- Front outer link of a parallel gripper's finger. With a second link beside it, it keeps the jaw parallel as it swings.
- Datum: upper pivot, on the palm. The lower pivot, on the jaw, is 56 mm away.
- Both pivots are fixed steel sleeves, 4.97 mm outside. Between the plastic body and the sleeve's flange there are 3.3 mm.
- 31.6 mm from the upper pivot an M3 screw fixes an 8 mm tie to the link's back. The tie leads to a stiffer link behind, which the servo pushes.
- The neighbouring link runs parallel, and its centre line comes as near as 11.6 mm.
- Load: 35 N across the lower end, if this link alone moved the jaw.
- Must turn without grease, in classrooms; 400 a year.

The link turns dry on steel, which suits acetal. It is cut from 3 mm sheet, and that thickness leaves 0.3 mm of play under the sleeve's flange.

The pivot holes are reamed to 5 mm, which gives 0.03 mm of play on the sleeves. Loose holes here would let the jaw tilt.

At 9 mm wide with round ends, the link has 2 mm of material around each pivot and stays 2.6 mm from its neighbour at the closest.

The tie's screw passes through a 3.2 mm hole 31.6 mm from the upper pivot, and this is the weak section. Taking the whole 35 N at 24.4 mm, it bends with 854 N mm, or 22 MPa, which acetal bears for the short time of a stall. The stiffer link behind takes most of that in practice. There is also a spare 3.2 mm hole 19 mm from the upper pivot.

The part in build123d (millimetres):

```python
"""Drive link."""

import math
from build123d import *

LINK_L = 56
LINK_W = 9
LINK_T = 3
LINK_HOLE = 3.2
PIVOT_HOLE = 5
LINK_TOP = -45
LINK_INSET = 18.5
LINK_DROP = math.sqrt(LINK_L**2 - LINK_INSET**2)
LINK_SPARE = 19  # a spare hole, from the top pivot
GRIP_SERVO_Y = -74.8
LINK_DRIVE = LINK_L * (LINK_TOP - GRIP_SERVO_Y) / LINK_DROP  # the hole for the tie's screw, from the upper pivot; with the jaws closed it lies level with the servo's axis


def holes(points, d):
    with Locations(*points):
        Cylinder(d / 2, 400, mode=Mode.SUBTRACT)


length = LINK_L
hole = PIVOT_HOLE
more = (LINK_DRIVE, LINK_SPARE)

with BuildPart() as link:
    with BuildSketch():
        with Locations((length / 2, 0)):
            SlotCenterToCenter(length, LINK_W)
    extrude(amount=LINK_T)
    holes([(0, 0), (length, 0)], hole)
    for x in more:
        holes([(x, 0)], LINK_HOLE)

result = link.part
```
